A box beam, 300 high, stands on a 12 mm foot plate at each end, and the foot is bolted to a wheeled truck. When the drives stall or the machine hits its stops, up to 3,200 N per end acts at mid-height of the beam, 150 above the foot, and tries to rock it fore and aft. Stiffen the corner between the beam's back and the foot with two identical pieces per end, 800 a year.

Measured from that corner, the foot runs 388 back. It is 198 wide. The pieces stand 85 each side of its middle. M12 bolts with 24 mm washers lie 52 from the middle, at 68 and 368 back, and need a socket from above. A removable cover, 136 wide, sits centrally on the beam's back between heights 22 and 188. Beam and foot are weldable steel.

The rocking moment is 3,200 × 150 = 480 Nm per end, so 240 Nm for each piece. A triangular plate on edge carries that with little metal. I cut it by laser from 8 mm S235 and weld it to both faces.

It runs 330 along the foot, which spreads the moment over most of the plate behind the beam, and 170 up the beam's back. The cut inner corner leaves a section of 8 × 155 at the beam, so bending stress is 240,000 / (8 × 155² / 6) = 7.5 MPa. Stiffness is the aim here, not strength.

Both tips are cut off 15 wide. A sharp point would burn away in welding, and the blunt end lets the seam run round it.

The inner corner is cut off 15 × 15. A square one would land on the seam between beam and foot, where a 5 mm fillet would hold the plate 2.5 off both faces. The cut clears that fillet by 7.

At 85 from the middle the plate's inner face is at 81: it clears the washers by 17 and the cover by 13, and leaves 10 of foot outside for the weld.

The model, in CadQuery:

```python
"""Foot gusset."""

import cadquery as cq

GUSSET_LENGTH, GUSSET_HEIGHT, GUSSET_NOSE, GUSSET_T = 330, 170, 15, 8
GUSSET_SNIPE = 15  # clears the seam between beam and foot

result = (
    cq.Workplane("YZ")
    .polyline([(GUSSET_SNIPE, 0), (GUSSET_LENGTH, 0), (GUSSET_LENGTH, GUSSET_NOSE), (GUSSET_NOSE, GUSSET_HEIGHT), (0, GUSSET_HEIGHT), (0, GUSSET_SNIPE)])
    .close()
    .extrude(GUSSET_T / 2, both=True)
)
```
